The foot is the still base of a robot arm. Datum: the upright first axis, x forward, z from the sole.

- Sole: four M16 screws at (±145, ±145); 12 mm dowels at (118, 157) and (−118, −157).
- Reducer at z 150: pilot 84 H7, 4 deep; ten M12 on 150, first at 4° from x. Cables pass up its middle.
- Rear connector panel at x −255, centre z 101: opening 206 × 130; M5 at (±110, ±62) and (±44, ±73).
- Stop block on z 192: M16 at x −228, y ±50. In a crash it is pushed sideways with 60 kN, 156 from the axis.
- Inside: cable bracket facing down at z 36, M6 at x −93 and −67; earth screw M5 at (−170, 0, 137), facing back.
- Zero mark: a 3 mm dimple on top at (−162, 92, 195); at the first axis's zero it lines up with one on the turning parts.
- Turning parts: radius 114 above z 157, 135 above 200, all above 209.
- Overturning 3.1 kN m; turning 2.9 kN m.
- IP54; 200 a year.

A hollow body with openings on three sides and thick seats in places is a casting. At 200 a year that means sand, and grey iron suits a part that has to be stiff and still.

The body is an eight-sided hood that narrows from the sole to the reducer, with walls of about 15 mm. Its roof is 30 thick, since the M12 holes go 25 deep. A cored 60 mm hole leads the cables up.

A box at the back carries the panel. Its roof is 26 mm thick and takes the stop block's M16 threads right through, so crash loads enter the same casting that is bolted down. The 25 mm sole flange spreads the screws: overturning is worst with the arm out over a corner, and even there adds only 3.1 / (0.29 × √2) = 7.6 kN to one screw.

Bracket and earth screw get cast bosses inside. Sole, reducer seat, panel face and stop seat carry stock and are milled, so that they are true to each other.

The part in build123d (millimetres):

```python
"""Foot."""

import math
from collections import namedtuple
from functools import cache
from build123d import *

X, Y, Z = Vector(1, 0, 0), Vector(0, 1, 0), Vector(0, 0, 1)
HOME = Location()


def frame(origin, z, x):
    return Plane(origin=origin, x_dir=x, z_dir=z).location


def up(z):
    return Pos(0, 0, z)


def down(z):
    """At height z, looking the other way."""
    return Pos(0, 0, z) * Rot(180, 0, 0)


def polar(r, angle):
    return r * math.cos(math.radians(angle)), r * math.sin(math.radians(angle))


def circle(d, count, start=0.0, skip=()):
    return [polar(d / 2, start + k * 360 / count) for k in range(count) if k not in skip]


def corners(x, y):
    return [(x, y), (-x, y), (-x, -y), (x, -y)]


def pairs(*points):
    return [(x, side * y) for x, y in points for side in (1, -1)]


def box(x0, x1, y0, y1, r=0):
    return [(x0, y0, r), (x1, y0, r), (x1, y1, r), (x0, y1, r)]


def ring(bore, d, z0, z1):
    return [(bore / 2, z0), (d / 2, z0), (d / 2, z1), (bore / 2, z1)]


def octagon(half, cut, r=0):
    flat = half - cut
    return [(x, y, r) for x, y in ((half, -flat), (half, flat), (flat, half), (-flat, half), (-half, flat), (-half, -flat), (-flat, -half), (flat, -half))]


Bore = namedtuple("Bore", "at d height fit island", defaults=(False, 0))  # round cut upward from its floor; a fit has a lead-in; an island stays as a spigot
Flat = namedtuple("Flat", "at length width height radius", defaults=(10,))  # faced pad or pocket, upward from its floor
Slot = namedtuple("Slot", "at r sweep width height")  # round-ended arc about the z of at and even about its x, upward from its floor
Oblong = namedtuple("Oblong", "at length width height")  # round-ended slot along the x of at, upward from its floor; its flanks fit a pin, and have a lead-in
Drill = namedtuple("Drill", "at points d depth kind thread fine", defaults=("plain", 0, 0))  # kind: plain, flat (counterbore), ream, seat (flat and reamed), sink (a countersink of 90 degrees) or tap; fine: a fine pitch
PITCH = {3: 0.5, 4: 0.7, 5: 0.8, 6: 1, 8: 1.25, 10: 1.5, 12: 1.75, 16: 2, 20: 2.5}  # ISO 261 coarse
CLEARANCE = {3: 3.4, 4: 4.5, 5: 5.5, 6: 6.6, 8: 9, 10: 11, 12: 13.5, 16: 18, 20: 22}  # ISO 273 medium
COUNTERBORE = {3: 6.5, 4: 8, 5: 10, 6: 11, 8: 15, 10: 18, 12: 20, 16: 34, 20: 40}
LEAD_IN = 0.6
STOCK = 3  # left on cast faces for machining
DRAFT = 2
GASKET_SET = 1.25


class Bolts(namedtuple("Bolts", "at points m length grip")):
    """A pattern of cap screws. at lies on the tapped face, and the heads bear grip above it."""

    def places(self, base=HOME):
        return [base * self.at * Pos(x, y, self.grip) for x, y in self.points]

    def tapped(self, through=0):
        thread = through or math.ceil(self.length - self.grip + 2 * PITCH[self.m])
        return [Drill(self.at, self.points, self.m, thread + math.ceil((4 if through else 2.5) * PITCH[self.m]), "tap", thread)]

    def clear(self, top=None, bottom=0):
        top = self.grip if top is None else top
        return [Drill(self.at * up(top), self.points, CLEARANCE[self.m], top - bottom + 1)]

    def clear_from_below(self, bottom=0, top=None):
        return [Drill(self.at * down(bottom), [(x, -y) for x, y in self.points], CLEARANCE[self.m], (top or self.grip) - bottom + 1)]

    def sunk(self, top, bottom=0, d=None):
        return [Drill(self.at * up(top), self.points, d or COUNTERBORE[self.m], top - self.grip, "flat"), *self.clear(None, bottom)]

    def spotted(self, top, d=None, through=None):
        """Counterbored from above, and drilled from below."""
        return [self.sunk(top, d=d)[0], *self.clear_from_below(0, through)]

    def threads(self):
        """As the tapped holes of a bought unit."""
        deep = self.tapped()[0].thread
        return [{"male": False, "d": self.m, "pitch": PITCH[self.m], "from": point(self.at, x, y, 0), "to": point(self.at, x, y, -deep)} for x, y in self.points]


class Dowels(namedtuple("Dowels", "at points d length sunk")):
    """Parallel pins (ISO 2338 m6) or spring pins (ISO 8752). They are driven sunk deep into the face at, and stand out of it."""

    def places(self, base=HOME):
        return [base * self.at * Pos(x, y, -self.sunk) for x, y in self.points]

    def reamed(self, top, bottom):
        return [Drill(self.at * up(top), self.points, self.d, top - bottom + 1, "ream")]

    def reamed_from_below(self, bottom, top):
        return [Drill(self.at * down(bottom), [(x, -y) for x, y in self.points], self.d, top - bottom + 1, "ream")]


def moved(at, cuts):
    return [cut._replace(at=at * cut.at) for cut in cuts]


def point(at, x=0, y=0, z=0):
    return [round(v, 4) for v in (at * Pos(x, y, z)).position]


SHOULDER_X = 75
SHOULDER_Z = 425
LOWER_ARM = 840
FOREARM = 890
TILT_Z = 350
ALONG_X = frame((0, 0, 0), X, Y)
ZERO_MARKS = {link: [Drill(Plane(Vector(spot) + out, z_dir=out).location, [(0, 0)], 3, 2) for spot, out in marks] for link, marks in {
    "foot": [((-162, 92, 195), Z)],
    "turret": [((-153.3, 92, 232), -X), ((SHOULDER_X + 128.3, -72, SHOULDER_Z), X)],
    "lower arm": [((113.2, -118, 0), X), ((0, -102, LOWER_ARM + 82.4), Z)],
    "elbow": [((0, -66, 85.5), Z)],
    "J4 cap": [((84, 0, 264), X)],
    "forearm": [((296, 61, 0), Y)],
    "wrist frame": [((FOREARM + 84.5, -80, 0), X)],
    "J6 cap": [((-58, 0, 12), Z)],
    "flange": [((0, -48, 86.5), -Y)],
    "positioner": [((130, -282, TILT_Z), X)],
    "cradle": [((54, -242, 0), X), ((140.5, 0, 14), X)],
    "faceplate": [((250, 0, 6), X)]}.items()}
FOOT_BOLTS = Bolts(HOME, corners(145, 145), 16, 40, 22)
RISER_DOWELS, FOOT_DOWELS, STAND_DOWELS, POSITIONER_DOWELS = (Dowels(HOME, [(x, y), (-x, -y)], 12, length, 19) for x, y, length in ((225, 170, 35), (118, 157, 35), (190, 140, 55), (162, 222, 35)))
BRACKET_L = 44
BRACKET_W = 76
BRACKET_T = 3


def bracket_bolts(at):
    return Bolts(at, [(-13, 0), (13, 0)], 6, 12, BRACKET_T)


def bracket_seat(at):
    return [Flat(at, BRACKET_L + 10, BRACKET_W + 10, 8), *bracket_bolts(at).tapped()]


OUTPUT_Z = -75
TUBE_COLLAR = 84
CARRIER_BOLTS = Bolts(up(OUTPUT_Z), circle(150, 10, 18), 12, 70, 54)
OUTPUT_SEAT = [Bore(up(OUTPUT_Z - 4), TUBE_COLLAR, 4, True), *CARRIER_BOLTS.tapped()]
J1_Z = 225
J1_MOTOR_ANGLE = 130
J1_DRIVE = up(J1_Z) * Rot(0, 0, J1_MOTOR_ANGLE)
FOOT_HALF, FOOT_FLANGE, FOOT_TOP, FOOT_BACK = 171.5, 25, J1_Z + OUTPUT_Z, -255
FOOT_ROWS = [(20, 165, 80), (75, 148, 76), (125, 130, 73), (FOOT_TOP + STOCK, 112, 64)]  # z, half width, corner cut
FOOT_BOX, FOOT_BOX_TOP = box(FOOT_BACK - 5.5, -135, -125, 125, 14), 195
FOOT_TUNNEL, FOOT_TUNNEL_TOP = box(-200, -60, -80, 80, 10), 135
WINDOW_HALF = 103
FOOT_WINDOW = box(-WINDOW_HALF, WINDOW_HALF, 36, 166, 12)
PANEL_SEAT = Pos(FOOT_BACK, 0, 101) * frame((0, 0, 0), -X, -Y)
PANEL_T = 4
PANEL_BOLTS = Bolts(PANEL_SEAT, [*corners(110, 62), *corners(44, 73)], 5, 16, GASKET_SET + PANEL_T)
FOOT_BRACKET = Pos(-80, 0, 0) * down(36)  # low, so that 220 of the bundles lie along J1 and share its twist
FOOT_EARTH_BOLT = Bolts(frame((-170, 0, 137), -X, Y), [(0, 0)], 5, 10, 0.6)  # on a boss behind the panel
STOP_AT = Pos(-228, 0, FOOT_BOX_TOP - STOCK)
STOP_BOLTS = Bolts(HOME, pairs((0, 50)), 16, 35, 13)
FOOT_CUTS = [Flat(Pos(-45, 0, 0) * down(0), 480, 380, 8), Bore(up(FOOT_TOP), 270, 8), *moved(J1_DRIVE, OUTPUT_SEAT), *FOOT_BOLTS.spotted(40),
             Flat(PANEL_SEAT * Pos(0, -6, 0), 286, 230, 14), *PANEL_BOLTS.tapped(), *bracket_seat(FOOT_BRACKET), *FOOT_DOWELS.reamed_from_below(0, FOOT_FLANGE + 2),
             Flat(STOP_AT * Pos(30, 0), 210, 150, 8), *moved(STOP_AT, STOP_BOLTS.tapped(26)), Drill(FOOT_EARTH_BOLT.at * up(5), [(0, 0)], 30, 5, "flat"), *FOOT_EARTH_BOLT.tapped()]


def outline(points, at=HOME):
    """A closed sketch through (x, y) or (x, y, corner radius)."""
    spots, stops = [Vector(p[0], p[1]) for p in points], []
    for k, p in enumerate(points):
        here, radius = spots[k], p[2] if len(p) > 2 else 0
        back, on = (spots[k - 1] - here).normalized(), (spots[(k + 1) % len(spots)] - here).normalized()
        half = math.radians(back.get_angle(on)) / 2
        if radius:
            run = radius / math.tan(half)
            stops.append((here + back * run, here + (back + on).normalized() * (radius / math.sin(half) - radius), here + on * run))
        else:
            stops.append((here,))
    edges = []
    for stop, following in zip(stops, stops[1:] + stops[:1]):
        if len(stop) == 3:
            edges.append(Edge.make_three_point_arc(*stop))
        edges.append(Edge.make_line(stop[-1], following[0]))
    return Face(Wire(edges)).moved(at)


def kidney(r, sweep, width):
    """A round-ended arc of a ring, even about x."""
    def spot(side, out, on=0):
        return (Rot(0, 0, side * sweep / 2) * Pos(r + out * width / 2, side * on * width / 2)).position

    return Face(Wire([Edge.make_three_point_arc(*spots) for side in (1, -1)
                      for spots in ((spot(-side, side), spot(0, side), spot(side, side)), (spot(side, side), spot(side, 0, 1), spot(side, -side)))]))


def oblong(length, width):
    """A round-ended slot along x."""
    run, r = (length - width) / 2, width / 2
    return Face(Wire([edge for side in (1, -1) for edge in (Edge.make_three_point_arc((side * run, -side * r), (side * length / 2, 0), (side * run, side * r)),
                                                            Edge.make_line((side * run, side * r), (-side * run, side * r)))]))


def turn(profile, at=HOME, mode=Mode.ADD):
    """Revolves a profile (radius, z) about the z of at."""
    return revolve(outline(profile, at * Plane.XZ.location), Axis(at.position, Plane(at).z_dir), mode=mode)


def pad(points, z0, z1, at=HOME, mode=Mode.ADD):
    """Extrudes an outline from z0 to z1."""
    return extrude(outline(points, at * up(z0)), z1 - z0, dir=Plane(at).z_dir, mode=mode)


def drafted(points, z0, z1, at=HOME, edge=0, draft=DRAFT):
    """A cast block: the outline at z = 0, drawn in toward z0 and z1, with rounded edges."""
    face = outline(points)
    face = face if face.normal_at().Z > 0 else -face
    with BuildPart() as block:
        for side, height in ((face, z1), (-face, -z0)):
            if height:
                extrude(side, height, taper=draft)
        ends = [f for f in block.faces().filter_by(Plane.XY) if abs(f.center().Z) > 1.5 * edge]
        if edge:
            fillet([e for f in ends for e in f.edges()], edge)
    return block.part.moved(at)


def blend(builder, radius):
    """The foundry's fillet along the edges that the last feature made."""
    fillet(builder.edges(Select.NEW), radius)


def revolved(profile, at):
    return Solid.revolve(outline(profile, Plane.XZ.location), 360, Axis.Z).moved(at)


def cutters(cut):
    """The room that a machined feature takes away."""
    if isinstance(cut, Flat):
        return [Solid.extrude(outline(box(-cut.length / 2, cut.length / 2, -cut.width / 2, cut.width / 2, cut.radius)), Z * cut.height).moved(cut.at)]
    if isinstance(cut, Slot):
        return [Solid.extrude(kidney(cut.r, cut.sweep, cut.width), Z * cut.height).moved(cut.at)]
    if isinstance(cut, Oblong):
        slot, mouth = oblong(cut.length, cut.width), oblong(cut.length + 2 * LEAD_IN, cut.width + 2 * LEAD_IN)
        lead_in = Solid.extrude_taper(mouth, Z * LEAD_IN, 45).moved(down(cut.height))
        return [Solid.extrude(slot, Z * cut.height).fuse(lead_in).moved(cut.at)]
    r = cut.d / 2
    if isinstance(cut, Bore):
        top, inner = cut.height, cut.island / 2
        wall = [(r, top - LEAD_IN), (r + LEAD_IN, top)] if cut.fit and not inner else [(r, top)]
        core = [(inner - LEAD_IN, top), (inner, top - LEAD_IN)] if cut.fit and inner else [(inner, top)]
        return [revolved([(inner, 0), (r, 0), *wall, *core], cut.at)]
    if cut.kind == "tap":
        core = tap_drill(cut) / 2
        wall = [(r, -cut.thread), (core, -cut.thread), (core, -cut.depth), (0, -cut.depth - 0.6 * core)]
    elif cut.kind == "sink":
        wall = [(0, -cut.depth)]
    elif cut.kind == "seat":  # the reamer stops short of the floor
        wall = [(r, 0.5 - cut.depth), (r - 0.125, 0.5 - cut.depth), (r - 0.125, -cut.depth), (0, -cut.depth)]
    else:
        wall = [(r, -cut.depth), (0, -cut.depth - (0 if cut.kind == "flat" else 0.6 * r))]
    return [revolved([(0, 0), (r, 0), *wall], cut.at * Pos(x, y, 0)) for x, y in cut.points]


def pitch(cut):
    return cut.fine or PITCH[cut.d]


def tap_drill(cut):
    return cut.d - pitch(cut)


def machine(cuts):
    """Takes faces, bores and holes out of the piece in hand."""
    for cut in cuts:
        add(cutters(cut), mode=Mode.SUBTRACT, clean=False)


def bracket_boss(at, deep):
    """The cast pad under a cable bracket."""
    return drafted(box(-25, 25, -13, 13, 10), 0, deep + STOCK, at * up(-deep))


Casting = namedtuple("Casting", "body cores")  # the outer body with its stock, and the sand cores with their prints


def pour(casting):
    add(casting.body, clean=False)
    for core in casting.cores:
        add(core, mode=Mode.SUBTRACT, clean=False)


@cache
def foot_casting():
    with BuildPart() as body:
        add(drafted(octagon(FOOT_HALF, 12, 8), 0, FOOT_FLANGE + STOCK, up(-STOCK), 4))
        loft([outline(octagon(half, cut, 30), up(z)) for z, half, cut in FOOT_ROWS])
        blend(body, 10)
        add(drafted(FOOT_TUNNEL, 0, FOOT_TUNNEL_TOP + STOCK, up(-STOCK), 10))
        blend(body, 10)
        add(drafted(FOOT_BOX, 0, FOOT_BOX_TOP + STOCK, up(-STOCK), 8, 1.2))
        blend(body, 8)
    with BuildPart() as core:
        rows = [(-40, 150, 76), (20, 150, 76), (FOOT_TOP - 30, 119, 66)]
        loft([outline(octagon(half, cut, 24), up(z)) for z, half, cut in rows], ruled=True)
        turn(ring(0, 60, 100, FOOT_TOP + 45))
        pad(FOOT_WINDOW, FOOT_BACK - 50, -205, ALONG_X)
        pad(box(-WINDOW_HALF, WINDOW_HALF, 36, 158, 12), -206, -152, ALONG_X)
        pad(box(-66, 66, 28, 116, 12), -170, -100, ALONG_X)
        pad(box(-240, -168, -WINDOW_HALF - 2, WINDOW_HALF + 2, 12), -40, 50)
        add(bracket_boss(FOOT_BRACKET, 90), mode=Mode.SUBTRACT)
        turn([(0, -20), (12, -20), (10, STOCK), (0, STOCK)], FOOT_EARTH_BOLT.at, Mode.SUBTRACT)
    return Casting(body.part, [core.part])


with BuildPart() as foot:
    pour(foot_casting())
    machine(FOOT_CUTS + ZERO_MARKS["foot"])

result = foot.part
```
